Design the fixed axle on which both front wheels of a tracked pool robot turn. All distances are from its middle, the same on both sides. Each wheel has a 16 mm bore, with a 5 mm keyway that stays empty here, and a 52 mm hub that starts at 156 mm, behind a 3 mm thrust washer. An M8 screw with a 24 mm washer keeps it on, but the wheel must stay free when its plastic swells.

The axle lies in horizontal slots 20.2 mm high, in two blocks 16 mm thick centred at 88 mm. There an M8 bolt pushes it forward on each side to tension the tracks. Two brush arms with 20.5 mm bores swing on it between 144.5 and 152.5 mm. Each track can pull back with 250 N at 195 mm. It works under chlorinated water without grease, and we make 200 a year.

A 20 mm bright bar of 316 fits the slots and the brush arms as drawn, so only the ends need turning. It also gives the arms a smooth surface to swing on in water.

The ends are turned to 15.8 mm, which leaves 0.2 mm in the wheel bores. The shoulders at 153 mm stop the thrust washers. The ends lie at 208.8 mm, so the outer washer clamps against the shaft and not the wheel, and each hub keeps 0.8 mm of end play for swelling. M8 threads 19 mm deep take the screws.

Two flat-bottomed seats, 8.5 mm wide and 2 mm deep, catch the tension bolts' tips and stop the shaft from turning or sliding sideways. They are also its weakest place: 250 N x 107 mm = 26.8 N m on about 700 mm³ is 38 MPa, far below the yield of 316.

The part in OpenSCAD (millimetres):

```openscad
// Front shaft, with its middle at the origin: z runs along it to the robot's left, and x to the rear, where the tension bolts press.

$fn = 96;
eps = 0.01;

SIDES = [1, -1];  // left, right
WHEEL_IN = 156;
WHEEL_HUB = 52;
WHEEL_BORE = 16;
SHOULDER_X = WHEEL_IN - 3;
STUD_X = 88;
FRONT_SHAFT_D = 20;

AXLE_END = WHEEL_IN + WHEEL_HUB + 0.8;  // the front wheels turn free under their washers, also when warm and wet
AXLE_R = WHEEL_BORE / 2 - 0.1;
AXLE_CHAMFER = 0.8;
SHOULDER_CHAMFER = 0.5;

THREAD_D = 8;
THREAD_PITCH = 1.25;
THREAD_DEPTH = 19;
DRILL_DEPTH = 24;

TENSION_SEAT = FRONT_SHAFT_D / 2 - 2;
TENSION_SEAT_D = 8.5;

// The half section (radius, z), from the end of the axle to the shoulder.
HALF_AXLE = [
    [0, AXLE_END],
    [AXLE_R - AXLE_CHAMFER, AXLE_END],
    [AXLE_R, AXLE_END - AXLE_CHAMFER],
    [AXLE_R, SHOULDER_X],
    [FRONT_SHAFT_D / 2 - SHOULDER_CHAMFER, SHOULDER_X],
    [FRONT_SHAFT_D / 2, SHOULDER_X - SHOULDER_CHAMFER]
];
FRONT_SHAFT = concat(
    [for (p = HALF_AXLE) [p[0], -p[1]]],
    [for (i = [len(HALF_AXLE) - 1 : -1 : 0]) HALF_AXLE[i]]
);

// A tapped hole into the left end of the shaft.
module axle_thread() {
    translate([0, 0, AXLE_END - DRILL_DEPTH])
        cylinder(d = THREAD_D - THREAD_PITCH, h = DRILL_DEPTH + eps);
    translate([0, 0, AXLE_END - THREAD_DEPTH])
        cylinder(d = THREAD_D, h = THREAD_DEPTH + eps);
}

// A flat seat for the left tension bolt.
module tension_seat() {
    translate([TENSION_SEAT, 0, STUD_X])
        rotate([0, 90, 0])
            cylinder(d = TENSION_SEAT_D, h = FRONT_SHAFT_D / 2 - TENSION_SEAT + eps);
}

difference() {
    rotate_extrude()
        polygon(FRONT_SHAFT);
    for (s = SIDES)
        mirror([0, 0, s < 0 ? 1 : 0]) {
            axle_thread();
            tension_seat();
        }
}
```
